- Swings up under a loose tipper bed and lifts it to at least 35 degrees.
- Datum: servo axis, which runs lengthwise. The arm lies about level at rest and swings up 75 degrees.
- Bed floor: underside 8.5 mm above the axis at rest. Its hinge is 38.9 mm behind the arm's rear face and 9.75 mm above the axis; the underside is 1.25 mm below the hinge's line.
- Load: about 1 N from the bed, which slides along the arm's end.
- Servo horn: hub 7.2 mm in diameter, lying on the arm's front, with a hole for M2 at 13 mm. There is 2.9 mm between horn and servo.
- Side plate: 43 mm from the axis on the arm's side.
- When raised, the arm must stay clear of a screw end under the bed, 1.4 mm past the axis on the other side.
- 2,000 a year.

Reach is what tips the bed, and the side plate limits it. With 36 mm between centres and a round end of 6.3 mm, the tip stops 0.8 mm short of that plate. Raised 75 degrees, its top is 41.6 mm above the axis, which brings the bed to about 41 degrees. The arm's round end is then 2.3 mm to the side of the screw end.

At rest the arm points up 3.5 degrees: 36 x sin 3.5 + 6.3 = 8.5 mm, just where the floor lies. The round end gives the floor a smooth edge to slide on.

The arm is laser-cut from 2.5 mm acrylic, which fits the 2.9 mm gap with 0.4 mm to spare. Cast sheet sold as 2.5 mm can measure over 3 mm and would then jam against the servo, so the arm is cut only from sheet that measures 2.8 mm or less. A 7.45 mm hole centres it on the horn's hub and leaves 2.6 mm of wall; one M2 screw at 13 mm turns it. At the start of the lift the load makes 1 x 23 = 23 N mm there, or under 0.4 MPa.

The model, in OpenSCAD:

```openscad
// Lifting arm.

$fn = 96;

T = 2.5;  // black cast acrylic; set to the measured sheet for each batch
PLAY = 0.25;  // of the arm's hole on the horn's hub, across the diameter
M2_HOLE = 2.2;
HORN_HUB_D = 7.2;
HORN_SCREW_R = 13;
ARM_L = 36;
ARM_R = 6.3;

module arm() {
    linear_extrude(T)
        difference() {
            hull() {
                circle(ARM_R);
                translate([ARM_L, 0]) circle(ARM_R);
            }
            circle(d = HORN_HUB_D + PLAY);  // pilots on the horn's hub
            translate([HORN_SCREW_R, 0]) circle(d = M2_HOLE);
        }
}

arm();
```
